A quadcopter's electronics bay needs a lid that also carries the battery. Coordinates start at the frame's centre, x aft.

1. It rests on standoffs with M3 threads at (−167, ±19), (±65.5, ±23.5) and (169, ±23.5). Between the last two, a socket at x = 169.5, 11.5 mm below the lid, holds an antenna that points aft and 30° up.
2. Camera plates reach up into it with tabs 10 × 2 × 2.7 mm at (−143, ±11). It must lift off them by hand.
3. The camera between them, 20 mm wide, tilts up through the lid's plane ahead of x = −152.
4. A centred battery up to 200 mm long is held by 25 mm straps that pass ahead of and behind a 57 mm square board at the centre. Its lead and XT90 plug come up behind it.
5. The battery may press with up to 344 N over the middle 108 mm, through a 3 mm rubber pad that keeps it off the screw heads. Screw tips lie 1 mm below the lid.
6. Stay outside 381 mm propellers centred at (±230, ±230).
7. Make 2,000 a year for wet, dusty use.

The lid is a long beam on eight posts, routed from 3 mm phenolic laminate, 343 mm long and 58 mm wide. Treated as simply supported between the inner posts, it sees 172 N × 38.5 mm = 6.6 N·m, or 76 MPa over 87 mm³. That is above phenolic's lasting limit of about 50 MPa, so the listed lid is for fit checks and flight needs carbon-epoxy. In carbon it may still sag 1.6 mm, onto the screw tips: to be tested.

Openings follow the neighbours:

- 10.25 × 2.25 mm mortises give the camera tabs 0.25 mm of play.
- A notch, 20 mm wide at its inner end, runs back to x = −150 for the camera. It has no side play, so that fit needs a test. Its 2 mm corner radii leave the full width as far as x = −152; if the notch ended there, a square 20 mm camera would catch in the last 2 mm. Between the notch and the mortises 2.2 mm of sheet remain.
- Strap slots of 28 × 3 mm, centred at x = ±42, let a 25 mm strap pass just outside the board.
- A 42 × 37 mm window begins at x = 106, behind the longest battery, for the lead and plug.
- Two more windows ventilate the bay.
- A fork 32 mm wide, open from x = 159 to the tail, leaves room above the antenna's socket.

CAD program (CadQuery, mm):

```python
"""Top plate."""

import cadquery as cq

PLATE_T = 3  # thickness of the sheet
PLATE_CHAMFER = 0.3
M3_CLEAR = 3.2
CAMERA_GAP = 20  # FPV camera of the 20 mm class, M2 side screws
DECK_W = 58
TAIL_W = 54
TAIL_X = 172.5
INSIDE_R, OUTSIDE_R, TAIL_R = 3, 5, 3.5
NOSE_POST = (-167, 19)
MID_POST_X, TAIL_POST_X, POST_Y = 65.5, 169, 23.5
TOP_TAPER = (140, 148)  # it narrows from the deck's width to the tail's
TOP_NOSE_X, TOP_NOTCH_X, TOP_NOTCH_W = -170.5, -160.5, 31
TOP_EAR_Y = 22.5
TOP_CAMERA_X, TOP_CAMERA_R = -150, 2  # the camera tilts up through this notch, which has its full width as far as x = -152
TOP_SHOULDER_X = -160
TOP_FORK_X, TOP_FORK_W = 159, 32
TOP_VENTS = ((-107, 42, 37), (71, 26, 24))  # x, length, width
LEAD_WINDOW = (127, 42, 37)  # the battery lead and its XT90 plug come up here, behind a centred pack of up to 200 mm
TOP_STRAP_X, TOP_STRAP_Y = 42, 22  # the straps cross the bay ahead of the board at the centre and behind it
TOP_STRAP_L, TOP_STRAP_W = 28, 3
CAMERA_T = 2
CAMERA_X = -143  # middle of the tabs
TAB_L = 10
TOP_TAB_PLAY = 0.25  # the top plate lifts off by hand, also where the tabs' sheet runs thick
TOP_MORTISE = (TAB_L + TOP_TAB_PLAY, CAMERA_T + TOP_TAB_PLAY)
BONE_R = 1  # reliefs beside the ends of a mortise, for the tab's square corners
POST_POINTS = [(x, side * y) for x, y in (NOSE_POST, (-MID_POST_X, POST_Y), (MID_POST_X, POST_Y), (TAIL_POST_X, POST_Y)) for side in (1, -1)]
CAMERA_POINTS = [(CAMERA_X, side * (CAMERA_GAP + CAMERA_T) / 2) for side in (1, -1)]


def rounded(corners):
    """A polygonal plate from its corners (x, y, radius)."""
    shape = cq.Workplane("XY").polyline([(x, y) for x, y, _ in corners]).close().extrude(PLATE_T)
    for x, y, radius in corners:
        if radius:
            corner = cq.selectors.NearestToPointSelector((x, y, PLATE_T / 2))
            shape = shape.edges("|Z").edges(corner).fillet(radius)
    return shape


def symmetric(half):
    """The same from the corners on one side of the x axis."""
    return rounded(half + [(x, -y, radius) for x, y, radius in reversed(half) if y])


def mortise(length, width):
    """Seat for a tab of the camera plates, with flat ends and flanks."""
    x, y = length / 2, width / 2
    return (
        cq.Workplane("XY")
        .moveTo(-x, -y)
        .lineTo(-x, y)
        .threePointArc((-x + BONE_R, y + BONE_R), (-x + 2 * BONE_R, y))
        .lineTo(x - 2 * BONE_R, y)
        .threePointArc((x - BONE_R, y + BONE_R), (x, y))
        .lineTo(x, -y)
        .threePointArc((x - BONE_R, -y - BONE_R), (x - 2 * BONE_R, -y))
        .lineTo(-x + 2 * BONE_R, -y)
        .threePointArc((-x + BONE_R, -y - BONE_R), (-x, -y))
        .close()
        .extrude(PLATE_T)
    )


plate = symmetric([
    (TOP_FORK_X, TOP_FORK_W / 2, INSIDE_R),
    (TAIL_X, TOP_FORK_W / 2, TAIL_R),
    (TAIL_X, TAIL_W / 2, TAIL_R),
    (TOP_TAPER[1], TAIL_W / 2, OUTSIDE_R),
    (TOP_TAPER[0], DECK_W / 2, OUTSIDE_R),
    (TOP_SHOULDER_X, DECK_W / 2, OUTSIDE_R),
    (TOP_NOSE_X, TOP_EAR_Y, TAIL_R),
    (TOP_NOSE_X, TOP_NOTCH_W / 2, TAIL_R),
    (TOP_NOTCH_X, TOP_NOTCH_W / 2, TOP_CAMERA_R),
    (TOP_NOTCH_X, CAMERA_GAP / 2, TOP_CAMERA_R),
    (TOP_CAMERA_X, CAMERA_GAP / 2, TOP_CAMERA_R),
])

for x, length, width in (*TOP_VENTS, LEAD_WINDOW):
    window = cq.Workplane("XY").center(x, 0).rect(length, width).extrude(PLATE_T)
    plate = plate.cut(window.edges("|Z").fillet(OUTSIDE_R))

strap_slots = (
    cq.Workplane("XY")
    .rarray(2 * TOP_STRAP_X, 2 * TOP_STRAP_Y, 2, 2)
    .slot2D(TOP_STRAP_L, TOP_STRAP_W)
    .extrude(PLATE_T)
)
plate = plate.cut(strap_slots)

for x, y in CAMERA_POINTS:
    plate = plate.cut(mortise(*TOP_MORTISE).translate((x, y, 0)))

plate = (
    plate.faces(">Z")
    .workplane(origin=(0, 0, PLATE_T))
    .pushPoints(POST_POINTS)
    .hole(M3_CLEAR)
)

result = plate.faces("<Z or >Z").edges().chamfer(PLATE_CHAMFER)
```
